The lid of this copper pitcher keeps the drink hot, and is lifted by the fingers from above or by a thumb lever at the back. Heights are from the pitcher's underside. It rests on a rounded rim whose crest is 89 mm in diameter and 144 mm up; the bore inside is 86 mm. The hinge axis is 60 mm behind the pitcher's axis and 147 mm up, and the lid swings 107.5 degrees.

A brass hinge leaf is soldered on. Its pad needs a flat 14 mm long, centred 29 mm behind the axis and 160 mm up, falling 25 degrees to the rear. Its heel bears on the lid 35 to 43 mm behind the axis, between 157 and 150 mm up. The open lid may be pushed with 20 N. It should weigh under 110 g and stay below 200 mm. Steam and drink touch the inside. Yearly need: 3,000.

Low weight matters because a thumb lifts this part, so I make it as one hollow spinning in 0.8 mm copper, knob included. It weighs about 85 g and tops out at 178 mm. The knob is 20 mm across on an 18 mm neck, which gives the fingers an edge. It isn't safe for bare fingers over a hot drink: with the drink at 90 °C the steam inside brings the knob above 70 °C, and bare metal burns at a second's touch from about 65 °C. The brass lever, soldered to the dome, gets hot too, so the pitcher must be sold with a warning to open it with a dry cloth when the drink is hot.

The long rim of the spinning is folded by rolls into a double brim, 92 mm across and 1.6 mm thick, and a skirt. The skirt reaches 5 mm into the mouth. It is 84.5 mm at the top, 0.75 mm clear all round, and tapers to 82.7 mm so that it finds the bore as the lid swings down.

The dome has a 68 mm radius and turns down through a 10 mm shoulder, where the leaf's heel bears. The pad's flat is sunk 0.35 mm, and the three rings of hammer marks leave it smooth for solder. The 20 N push is the hard case: I estimate about 140 MPa beside the leaf, which relies on hardened copper and is to be tested.

Sour drinks dissolve bare copper, so the inside is wiped all over with lead-free tin, the hollow of the knob included. The program doesn't draw this thin coat. Tin melts at 232 °C, and long heat there can soften the hardened copper, so the wiping must be quick and the 20 N push is to be tested on a tinned lid.

CAD program (FreeCAD, mm):

```python
"""Lid."""

import math
import FreeCAD as App
import Part
from FreeCAD import Vector

HEIGHT = 178
SHEET = 0.8  # all the copper; spinning thins the steep walls to about 0.6
DENT_DEPTH = 0.35  # of a hammer mark
MOUTH_Z = 144
LID_D, BRIM_T = 92, 2 * SHEET  # the brim is a fold of the sheet, squeezed shut
DOME_D, DOME_R, DOME_Z, SHOULDER_R = 87, 68, 167, 10
KNOB_D, KNOB_RIM, NECK_D, KNOB_BLEND = 20, 4, 18, 5
DIMPLE_R, DIMPLE_DEPTH = 20, 0.15  # left in the knob by the tailstock
SKIRT_D, SKIRT_H, SKIRT_TAPER = 84.5, 5, 10  # enters the mouth and leads the lid in
FACET_RINGS = (23.5, 15), (30.5, 20), (36.5, 25)  # radius, count
LID_PEEN = 90, 11  # nearly flat facets, drawn slightly hollow
SEAT_Y, SEAT_D = 29, 15  # flat under the leaf's pad


def rise(z):
    """A shift along z."""
    return App.Placement(Vector(0, 0, z), App.Rotation())


def on_dome(r, turn=0):
    """A place on the dome at radius r, turned from the handle's side: its z points outward."""
    tilt = -math.degrees(math.asin(r / DOME_R))
    return (
        rise(DOME_Z - DOME_R)
        * App.Placement(Vector(), App.Rotation(Vector(0, 0, 1), turn))
        * App.Placement(Vector(), App.Rotation(Vector(1, 0, 0), tilt))
        * rise(DOME_R)
    )


SEAT = on_dome(SEAT_Y) * rise(-DENT_DEPTH)


def placed(shape, place):
    """A copy of the shape, put in its place."""
    copy = shape.copy()
    copy.Placement = place
    return copy


def revolved(edges):
    """The solid swept by a closed section around the z axis."""
    return Part.Face(Part.Wire(edges)).revolve(Vector(0, 0, 0), Vector(0, 0, 1), 360)


def peen(crown, d):
    """The crowned face of a hammer."""
    high = DENT_DEPTH + SHEET / 4
    edge = Vector(d / 2, 0, d ** 2 / 8 / crown)
    face = Part.BezierCurve()
    face.setPoles([Vector(0, 0, 0), Vector(d / 4, 0, 0), edge])
    back = Part.makePolygon([edge, Vector(d / 2, 0, high), Vector(0, 0, high), Vector(0, 0, 0)])
    return revolved([face.toShape()] + back.Edges)


def hammered(shell, places, crown, d):
    """Each blow sinks the outside of the sheet and raises its inside."""
    raised, sunk = peen(crown + SHEET, d), peen(crown, d)
    sheet = shell.fuse([placed(raised, place * rise(-DENT_DEPTH - SHEET)) for place in places])
    sheet = sheet.cut([placed(sunk, place * rise(-DENT_DEPTH)) for place in places])
    return sheet.removeSplitter()


def toward(a, b, r):
    """The point at distance r from a on the way to b."""
    return a + (b - a) * (r / a.distanceToPoint(b))


def arc(centre, a, b):
    """The shorter arc from a to b."""
    middle = toward(centre, (a + b) * 0.5, centre.distanceToPoint(a))
    return Part.Arc(a, middle, b).toShape()


def dome_outline(inset=0):
    """Half the section of knob and dome, from the top down to the end of the shoulder."""
    # centres of the arcs
    dome = Vector(0, 0, DOME_Z - DOME_R)
    rim = Vector((KNOB_D - KNOB_RIM) / 2, 0, HEIGHT - KNOB_RIM / 2)
    x = NECK_D / 2 + SHEET
    under_rim = Vector(x, 0, rim.z - math.sqrt((KNOB_RIM / 2 + SHEET) ** 2 - (x - rim.x) ** 2))
    x = NECK_D / 2 + KNOB_BLEND
    blend = Vector(x, 0, dome.z + math.sqrt((DOME_R + KNOB_BLEND) ** 2 - x ** 2))
    x = DOME_D / 2 - SHOULDER_R
    shoulder = Vector(x, 0, dome.z + math.sqrt((DOME_R - SHOULDER_R) ** 2 - x ** 2))

    # ends of the arcs
    knob_top = Vector(rim.x, 0, HEIGHT - inset)
    rim_end = toward(rim, under_rim, KNOB_RIM / 2 - inset)
    neck_top = Vector(NECK_D / 2 - inset, 0, under_rim.z)
    neck_end = Vector(NECK_D / 2 - inset, 0, blend.z)
    dome_top = toward(dome, blend, DOME_R - inset)
    dome_end = toward(dome, shoulder, DOME_R - inset)
    shoulder_end = Vector(DOME_D / 2 - inset, 0, shoulder.z)

    return [
        Part.LineSegment(Vector(0, 0, HEIGHT - inset), knob_top).toShape(),  # knob
        arc(rim, knob_top, rim_end),
        arc(under_rim, rim_end, neck_top),
        Part.LineSegment(neck_top, neck_end).toShape(),
        arc(blend, neck_end, dome_top),
        arc(dome, dome_top, dome_end),
        arc(shoulder, dome_end, shoulder_end),
    ], shoulder_end


taper = math.radians(SKIRT_TAPER)
skirt_end = SKIRT_D / 2 - SKIRT_H * math.tan(taper)
brim_top = MOUTH_Z + BRIM_T

outline, shoulder_end = dome_outline()
wall_end = Vector(DOME_D / 2, 0, brim_top + SHEET / 2)
brim_start = Vector(DOME_D / 2 + SHEET / 2, 0, brim_top)
fold_top = Vector((LID_D - BRIM_T) / 2, 0, brim_top)
fold_end = Vector((LID_D - BRIM_T) / 2, 0, MOUTH_Z)
body = revolved(
    outline
    + [
        Part.LineSegment(shoulder_end, wall_end).toShape(),
        arc(Vector(brim_start.x, 0, wall_end.z), wall_end, brim_start),
        Part.LineSegment(brim_start, fold_top).toShape(),  # brim
        Part.Arc(fold_top, Vector(LID_D / 2, 0, MOUTH_Z + BRIM_T / 2), fold_end).toShape(),
    ]
    + Part.makePolygon([
        fold_end,
        Vector(SKIRT_D / 2, 0, MOUTH_Z),  # skirt
        Vector(skirt_end, 0, MOUTH_Z - SKIRT_H),
        Vector(0, 0, MOUTH_Z - SKIRT_H),
        Vector(0, 0, HEIGHT),
    ]).Edges
)

outline, shoulder_end = dome_outline(SHEET)
bend_start = Vector(SKIRT_D / 2, 0, MOUTH_Z + SHEET)
bend_end = Vector(SKIRT_D / 2 - SHEET * math.cos(taper), 0, MOUTH_Z + SHEET * math.sin(taper))
room = revolved(
    outline
    + Part.makePolygon([
        shoulder_end,
        Vector(DOME_D / 2 - SHEET, 0, MOUTH_Z + SHEET),
        bend_start,
    ]).Edges
    + [arc(Vector(SKIRT_D / 2, 0, MOUTH_Z), bend_start, bend_end)]
    + Part.makePolygon([
        bend_end,
        Vector(skirt_end - SHEET / math.cos(taper), 0, MOUTH_Z - SKIRT_H),
        Vector(0, 0, MOUTH_Z - SKIRT_H),
        Vector(0, 0, HEIGHT - SHEET),
    ]).Edges
)
dimple = Part.makeSphere(DIMPLE_R, Vector(0, 0, HEIGHT - DIMPLE_DEPTH + DIMPLE_R))
seat_backing = placed(Part.makeCone(SEAT_D / 2, SEAT_D / 4, SHEET / 2), SEAT * rise(-SHEET))
seat_cut = placed(Part.makeCylinder(SEAT_D / 2, SHEET), SEAT)

lid = body.cut(room).cut(dimple).fuse(seat_backing).cut(seat_cut)

blows = [on_dome(r, (k + ring / 2) * 360 / count) for ring, (r, count) in enumerate(FACET_RINGS) for k in range(count)]
places = []
for blow in blows:
    if blow.Base.y < 0 or abs(blow.Base.x) > SEAT_D / 2:  # smooth under the leaf
        places.append(blow)

result = hammered(lid, places, *LID_PEEN)
Part.show(result)
```
